Two of these, face to face, join a horizontal crossbar to an upright post on a spray mast. Datum: where the two axes cross.

- Post: round, 22 mm, running through. Crossbar: round, 25 mm, its end butting against the post.
- Neither tube may be drilled. The crossbar goes in after both posts are fixed, so the joint must open sideways.
- It is assembled and repaired with hand tools.
- When a branch catches the mast, the joint sees up to 15 N m in the plane of the two tubes.
- Sun, pesticide and washing, up to 40 °C.
- Each mast has two joints: 2,000 pieces a year.

The joint splits in the plane of the two axes, so the bar can be laid in from the side. The screws stand in pairs, mirrored about the bar's axis. That makes both halves the same, and one mould cavity is enough.

Each half is a shell in glass-filled nylon, 2.5 mm thick round the bar and 4 mm round the post, 50 mm along the post and 43 mm out along the bar. It holds about 32 mm of the bar, so 15 N m presses with some 3.5 MPa at the ends, which the nylon carries easily.

The shell round the post needs more than the bar's 2.5 mm. With screws on the bar's side only, each half would end behind the post in a free lip. With a lever of 33 mm, two thirds of the clamp's height, 15 N m pushes there with 450 N, or 225 N on each half, about 12 mm from the middle of the wall at its crown. Over 25 mm of length that would bend a 2.5 mm wall with some 106 MPa, about all that moist glass-filled nylon stands. The 4 mm wall brings this down to 44 MPa, even with a free lip. Two ears with M3 screws also close the halves behind the post, 19 mm from its axis and 20 mm above and below the bar's.

Six ears take the M3 screws, two behind the post, two near it on the bar's side and two at the outer end. Every parting face stands back 0.4 mm from the middle plane. The halves then close on the tubes and not on each other, even when a tube is slightly small. Ears and ends have 1.5° of draft, and the half draws straight off its core.

The part in build123d (millimetres):

```python
"""Tee clamp. One of two like halves; it is split at z = 0."""

import math
from build123d import *

SIDES = (1, -1)
CLEAR = {3: 3.4, 4: 4.5, 5: 5.5, 6: 6.6, 8: 9}


def polar(r, angle, about=(0, 0)):
    return (about[0] + r * math.cos(math.radians(angle)), about[1] + r * math.sin(math.radians(angle)))


POST_D = 22
BAR_D = 25
TEE_WALL, TEE_POST_WALL, TEE_H, TEE_REACH, TEE_EAR_R, TEE_EAR_T, TEE_GAP, TEE_DRAFT = 2.5, 4, 50, 43, 4.5, 4, 0.4, 1.5  # water leaves by the gap underneath
TEE_SCREWS = [(x, s * y) for x, y in ((-19, 20), (19, 20), (38, 19)) for s in SIDES]  # the first pair closes the halves behind the post
CUT = Mode.SUBTRACT


def rod(d, start, end, mode=Mode.ADD):
    """A round between two points, joined to the part in hand or cut from it."""
    way = Vector(end) - Vector(start)
    add(Solid.make_cylinder(d / 2, way.length, Plane(start, z_dir=way)), mode=mode)


def turned(*points):
    """A (radius, z) outline revolved about z."""
    with BuildPart() as part:
        with BuildSketch(Plane.XZ):
            with BuildLine():
                Polyline(*points, close=True)
            make_face()
        revolve(axis=Axis.Z)
    return part.part


def belt(*circles):
    """The outline that a belt takes round circles (centre, radius), listed anticlockwise."""
    ways = []
    for (a, ra), (b, rb) in zip(circles, circles[1:] + circles[:1]):
        ways.append(math.degrees(math.atan2(b[1] - a[1], b[0] - a[0]) - math.acos((ra - rb) / math.dist(a, b))))
    with BuildSketch() as sketch:
        with BuildLine():
            for k, (at, r) in enumerate(circles):
                after, r_after = circles[(k + 1) % len(circles)]
                CenterArc(at, r, ways[k - 1], (ways[k] - ways[k - 1]) % 360)
                Line(polar(r, ways[k], at), polar(r_after, ways[k], after))
        make_face()
    return sketch.sketch.face()


def tee_clamp_room():
    """The post along y and the crossbar along +x."""
    with BuildPart() as room:
        rod(POST_D, (0, -TEE_H, 0), (0, TEE_H, 0))
        add(Rot(0, 90, 0) * turned((0, 0), (POST_D / 2 - 1, 0), (BAR_D / 2, POST_D / 2), (BAR_D / 2, 2 * TEE_REACH), (0, 2 * TEE_REACH)))
    return room.part


post_r, bar_r = POST_D / 2 + TEE_POST_WALL, BAR_D / 2 + TEE_WALL
with BuildPart() as half:
    rod(2 * post_r, (0, -TEE_H / 2, 0), (0, TEE_H / 2, 0))
    rod(2 * bar_r, (POST_D / 2 - 0.5, 0, 0), (TEE_REACH, 0, 0))
    add(Rot(0, 90, 0) * turned((0, 0), (post_r - 1, 0), (bar_r, POST_D / 2 - 0.5), (0, POST_D / 2 - 0.5)))
    with BuildSketch(Plane.XY.offset(TEE_GAP)):  # ears
        for x, y in TEE_SCREWS:
            add(belt(((x, y), TEE_EAR_R), ((math.copysign(8, x), y * 0.8) if x < TEE_REACH / 2 else (x, y / 2), TEE_EAR_R)))
    extrude(amount=TEE_EAR_T, taper=TEE_DRAFT)
    with BuildSketch(Plane.XY.offset(TEE_GAP)):  # drafted ends
        with Locations((-post_r - 10, 0)):
            Rectangle(TEE_REACH + post_r + 9.9, TEE_H - 0.2, align=(Align.MIN, Align.CENTER))
    extrude(amount=bar_r + 1, taper=TEE_DRAFT, mode=Mode.INTERSECT)
    add(tee_clamp_room(), mode=CUT)
    with Locations(*TEE_SCREWS):
        Hole(CLEAR[3] / 2)

result = half.part
```
